Both ends of a servo rotor need something that can lose a little metal when the rotor is balanced, and that stops the magnets from creeping out endways. The rotor's end face has four pegs, 1.2 mm across and 0.25 high, at radius 9.3, 90 degrees apart. The shaft is 13.04 mm there. The magnets lie from 12.3 to 15.3 mm from the axis, and their flux must not be shorted at the ends. The piece is glued to the rotor's end face, and at one end the glue alone holds it. At the other end the piece is also clamped against a 15.5 mm shaft collar, with a fixed housing 1.6 mm from the rotor's face. The rotor weighs about 0.18 kg and turns at up to 4000 rpm. Make 40,000 a year.

A flat ring does both jobs, blanked from strip. It is brass C260, which is non-magnetic, so it can lie close to the magnets' ends, and heavy enough to be worth removing.

The outside is 29 mm, so it covers 2.2 of a magnet's 3 mm in the middle and stays inside the circle round the magnets. The bore of 13.3 mm clears the shaft seat, and four 1.5 mm holes take the pegs with 0.15 mm all round. Nothing depends on the holes for centring to better than that, since balancing follows.

At 0.91 mm thick the ring weighs 4 g and leaves 0.7 mm to the housing. A 3 mm hole drilled at 10.5 mm radius, clear of the magnets, removes 0.055 g, a correction of 0.58 g mm. For this rotor a fine balance grade, 2.5 mm/s at 4000 rpm, allows about 1.1 g mm, so a few such cuts are steps of the right size.

The model, in CadQuery:

```python
"""Balance plate. Its holes take the pack's pegs."""

import cadquery as cq

ROTOR_INTERLOCK_R = 9.3
BALANCE_D, BALANCE_BORE, BALANCE_T, BALANCE_HOLE = 29, 13.3, 0.91, 1.5

result = (
    cq.Workplane("XY")
    .circle(BALANCE_D / 2)
    .circle(BALANCE_BORE / 2)
    .extrude(BALANCE_T)
    .faces(">Z")
    .workplane(origin=(0, 0, BALANCE_T))
    .polarArray(ROTOR_INTERLOCK_R, 45, 360, 4)
    .hole(BALANCE_HOLE)
)
```
